The right aileron of our drone is driven by a servo buried in the wing, with its output on the hinge line. Design the housing that holds it.

Datum: the hinge axis at the servo's output face. The servo's case reaches 24 mm inboard, 17.5 ahead and 5.5 aft, and is 12 thick. Its lugs are 1.5 thick and 8 high, from 3.5 to 5 inboard, and span 22.4 ahead to 10.4 aft.

The housing fills a window in the foam wing, 32 mm inboard and from 38 ahead to 18 aft, and is glued in flush with both skins. The wing is about 25 mm thick at the window's front and 13 at its rear. A separate lid closes the top down to the servo's mid-plane, with two screws 9 inboard, 21 ahead and 9 aft.

Stall torque is 0.5 N·m. The lead leaves forwards. Crews must be able to change the servo. 300 a year.

The servo must come out from above yet sit without play, as any slack here becomes slack in the aileron. The lid therefore clamps it. The pocket and lid together are exactly 12 mm high, and a 0.5 mm slit is left between lid and housing, so the screws close on the case and not on each other.

At stall the case pushes on its pocket with about 0.5 / 0.023 = 22 N. The lugs drop into 1.9 mm slots that fix the servo along the hinge, so it needs no screws of its own.

PA12 sintered from powder follows the wing's curved skins and forms the pocket without a mould. The outer shell is 1 mm thick. The block round the lugs stays solid, and it also holds the two 1.7 mm pilot holes for the lid's tapping screws. The shell is open at the front for the lead. Fore and aft the case has 0.25 mm of room on each side for sintering tolerance.

The part in FreeCAD (millimetres):

```python
"""Right servo housing, in the aircraft's axes: x from the middle toward the left wing, y aft from the nose, z up from the ground.
The hinge axis meets the servo's output face at (-350, 507, 171.2)."""

import math
import FreeCAD as App
import Part
from FreeCAD import Vector

BOND = 0.4
PLAY = 0.25
LAND = 3
WING = [(123, 283, 566, 182, 160, 35), (250, 291, 566, 182, 162, 34), (350, 297, 562, 182, 164, 33), (500, 305, 549, 181, 165.5, 30),
        (650, 314, 535, 180, 167, 28), (800, 323, 521, 179, 168.5, 25), (832, 328, 518, 180, 170, 21), (854, 339, 517, 182, 173, 18),
        (873, 363, 517, 186, 178, 14), (886, 402, 517, 189, 183, 10), (895, 452, 517, 190, 186.5, 7), (900, 493, 516, 189, 188, 4)]  # 1.4 degrees of washout
CAMBER = 0.02
AILERON_AT, AILERON_WAY, AILERON_DROOP = (350, 507, 171.2), (447, -21, 1.5), 7.3
SERVO_BAY = (318, 469, 525)  # inner end x, from y, to y
LID, LID_GAP, LID_SLIT, LID_SEAT, LID_SCREWS = ((-28.5, 1), (-31, 13.2)), 0.2, 0.5, 2, [(-9, -21), (-9, 9)]  # over the aileron's servo
SERVO_X, SERVO_Y, SERVO_T, SERVO_LUG, SERVO_HOLES = (-24, 0), (-17.5, 5.5), 12, (-5, -3.5), (-20, 8)
SHELL = 1
PILOT = 1.7  # hole for a 2.2 tapping screw


def sin(angle):
    return math.sin(math.radians(angle))


def cos(angle):
    return math.cos(math.radians(angle))


def about(middle, width):
    return middle - width / 2, middle + width / 2


def box(x, y, z):
    """A block between two values of x, of y and of z."""
    return Part.makeBox(x[1] - x[0], y[1] - y[0], z[1] - z[0], Vector(x[0], y[0], z[0]))


def rod_z(x, y, z, d):
    return Part.makeCylinder(d / 2, z[1] - z[0], Vector(x, y, z[0]))


def placed(shape, placement):
    return shape.transformed(placement.toMatrix())


def spline(points, parameters):
    curve = Part.BSplineCurve()
    curve.interpolate(Points=points, Parameters=[float(p) for p in parameters])
    return curve.toShape()


def line(a, b):
    return Part.LineSegment(a, b).toShape()


def even(rows, count):
    """Sections at even steps, on curves that pass through the given ones and never overshoot them."""
    steps = [math.hypot(b[0] - a[0], max(abs(v - u) for u, v in zip(a[1:], b[1:]))) for a, b in zip(rows, rows[1:])]
    rates = [[(v - u) / h for u, v in zip(a, b)] for a, b, h in zip(rows, rows[1:], steps)]
    slopes = [rates[0], *([2 * p * q / (p + q) if p * q > 0 else 0 for p, q in zip(a, b)] for a, b in zip(rates, rates[1:])), rates[-1]]
    out = []
    for i in range(count):
        s, k = i * sum(steps) / (count - 1), 0
        while k < len(steps) - 1 and s > steps[k]:
            s, k = s - steps[k], k + 1
        t, h = s / steps[k], steps[k]
        out.append([(1 + 2 * t) * (1 - t) ** 2 * a + t * (1 - t) ** 2 * h * p + t * t * (3 - 2 * t) * b + t * t * (t - 1) * h * q
                    for a, b, p, q in zip(rows[k], rows[k + 1], slopes[k], slopes[k + 1])])
    return out


def mean_line(t, front, back, front_z, back_z):
    """y and z at the share t of a section's chord."""
    return front + (back - front) * t, front_z + (back_z - front_z) * t + CAMBER * (back - front) * 4 * t * (1 - t)


def half_depth(t, thick):
    """Half the thickness of a NACA four-digit section with a blunt trailing edge, at the share t of its chord."""
    return 5 * thick * (0.2969 * t ** 0.5 - 0.126 * t - 0.3516 * t ** 2 + 0.2843 * t ** 3 - 0.1036 * t ** 4) + LAND / 2 * t


def foil(x, front, back, front_z, back_z, thick):
    """A wing section across x."""
    points = []
    for k in range(-10, 11):
        t = (1 - cos(15 * k)) / (1 - cos(150))
        y, z = mean_line(t, front, back, front_z, back_z)
        points.append(Vector(x, y, z + math.copysign(half_depth(t, thick), k)))
    return Part.Wire([spline(points, range(21)), line(points[-1], points[0])])


def hollow_foil(x, front, back, front_z, back_z, thick, wall, span):
    """The hollow of a wing section, between two shares of its chord."""
    shares = [span[0] + (span[1] - span[0]) * (k / 10) ** 2 for k in range(11)]
    steps = [t ** 0.5 - span[0] ** 0.5 for t in shares]
    top, bottom = [], []
    for t in shares:
        y, z = mean_line(t, front, back, front_z, back_z)
        depth = half_depth(t, thick) - wall
        top.append(Vector(x, y, z + depth))
        bottom.append(Vector(x, y, z - depth))
    return Part.Wire([spline(top, steps), line(top[-1], bottom[-1]), spline(bottom, steps), line(bottom[0], top[0])])


def aerofoil(rows, count, section=foil, **shape):
    return Part.makeLoft([section(*row, **shape) for row in even(rows, count)], True, False, False, 8)


def aileron_frame():
    along = Vector(*AILERON_WAY)
    aft = Vector(0, cos(AILERON_DROOP), -sin(AILERON_DROOP))
    return App.Placement(Vector(*AILERON_AT), App.Rotation(along, aft, along.cross(aft), "XYZ"))


AILERON_PLAN = App.Placement(Vector(*AILERON_AT), App.Rotation(Vector(0, 0, 1), math.degrees(math.atan2(AILERON_WAY[1], AILERON_WAY[0]))))


def wing_hollow(wall, span):
    return aerofoil(WING[:6], 14, hollow_foil, wall=wall, span=span)


def servo_bay():
    """The window for the aileron servo's housing."""
    return box((SERVO_BAY[0], 400), SERVO_BAY[1:], (140, 200)).common(placed(box((-80, 0), (-80, 80), (-40, 40)), AILERON_PLAN))


def servo_pocket(height):
    """Room for a surface servo's case and lugs."""
    return [box((SERVO_X[0] - 2 * PLAY, 1), (SERVO_Y[0] - PLAY, SERVO_Y[1] + PLAY), about(0, height)),
            box((SERVO_LUG[0], 1), (SERVO_HOLES[0] - 2.4 - PLAY, SERVO_HOLES[1] + 2.4 + PLAY), about(0, 8 + 2 * PLAY))]


def servo_block():
    """What stays solid round a surface servo's lugs."""
    return box((SERVO_LUG[0] - 7.5, 1), (SERVO_HOLES[0] - 4.5, SERVO_HOLES[1] + 4.5), (-20, 20))


def servo_shell():
    """The aileron servo's housing and its lid as one: the lugs drop into slots, and the lid clamps the case."""
    frame = aileron_frame()
    case, lugs = servo_pocket(SERVO_T)
    lugs = lugs.common(box((-9, SERVO_LUG[1] + BOND), (-40, 40), (-9, 9)))

    hollow = wing_hollow(SHELL, (0.6, 0.84))
    hollow = hollow.common(placed(box((-60, -SHELL - 1), (-60, 40), (-30, 30)), AILERON_PLAN))
    hollow = hollow.cut(placed(servo_block(), frame))

    shell = aerofoil(WING, 40).common(servo_bay())
    shell = shell.cut(hollow)
    return shell.cut(placed(case, frame)).cut(placed(lugs, frame))


def lid_room(gap, z):
    return placed(box(*((low - gap, high + gap) for low, high in LID), (z, 30)), aileron_frame())


def make_left_servo_housing():
    housing = servo_shell().cut(lid_room(LID_GAP, -LID_SLIT / 2))
    for x, y in LID_SCREWS:
        housing = housing.cut(placed(rod_z(x, y, (LID_SEAT - 7.5, 0), PILOT), aileron_frame()))
    return housing


left = make_left_servo_housing()

result = left.mirror(Vector(0, 0, 0), Vector(1, 0, 0))
Part.show(result)
```
